- Backs the two strikers on one side of a track carriage, so that a buffer's blow reaches the whole side plate.
- Datum: the side plate's inner face, the carriage's middle, and the buffers' height.
- Strikers: steel angles, 100 × 100 × 10 mm, one at each end, with striking faces 445 mm from the middle. One leg lies along the side plate; the other points inward. All are welded together.
- A buffer 80 mm across hits with its axis 40 mm in from the side plate.
- Blow: 31 kN, at one end at a time.
- The fixed frame passes 120 mm in from the side plate.
- 240 a year.

Without backing, the striker's inward leg would bend like a bracket under a force 40 mm in from the side plate. A flat rib between the two strikers puts metal directly behind the blow and feeds it into the side plate along a weld, whichever end is hit.

It is laser-cut from 6 mm S355, 870 mm long and 90 mm deep, which reaches past the buffer's far edge and leaves 30 mm to the frame. The end bears on the striker over 70 mm, so 31,000 / (70 × 6) = 74 MPa on average.

Near each end the edge steps back 10 mm to lie over the angle's other leg. A 10 mm chamfer clears the angle's inner corner.

The model, in build123d:

```python
"""Striker rib. Runs from striker to striker behind a side plate"""

from build123d import *

RIB_T = 6
CARRIAGE_L = 890
STRIKER, STRIKER_T, STRIKER_H = 100, 10, 90


def outline(points, plane=Plane.XY):
    """A sketch through corners (u, v) or (u, v, radius)."""
    turn = sum(a[0] * b[1] - b[0] * a[1] for a, b in zip(points, [*points[1:], points[0]]))
    with BuildSketch(plane) as sketch:
        Polygon(*[p[:2] for p in points[::1 if turn > 0 else -1]], align=None)
        for u, v, radius in (p for p in points if len(p) == 3):
            fillet(sketch.vertices().sort_by_distance((u, v, 0))[0], radius)
    return sketch.sketch


def symmetric(half):
    return [*half, *[(-p[0], *p[1:]) for p in reversed(half)]]


end, leg = CARRIAGE_L / 2 - STRIKER_T, CARRIAGE_L / 2 - STRIKER - 1
with BuildPart() as part:
    extrude(outline(symmetric([(leg, 0), (leg, -STRIKER_T), (end - STRIKER_T, -STRIKER_T), (end, -2 * STRIKER_T), (end, -STRIKER_H)])),
        RIB_T / 2, both=True)

result = part.part
```
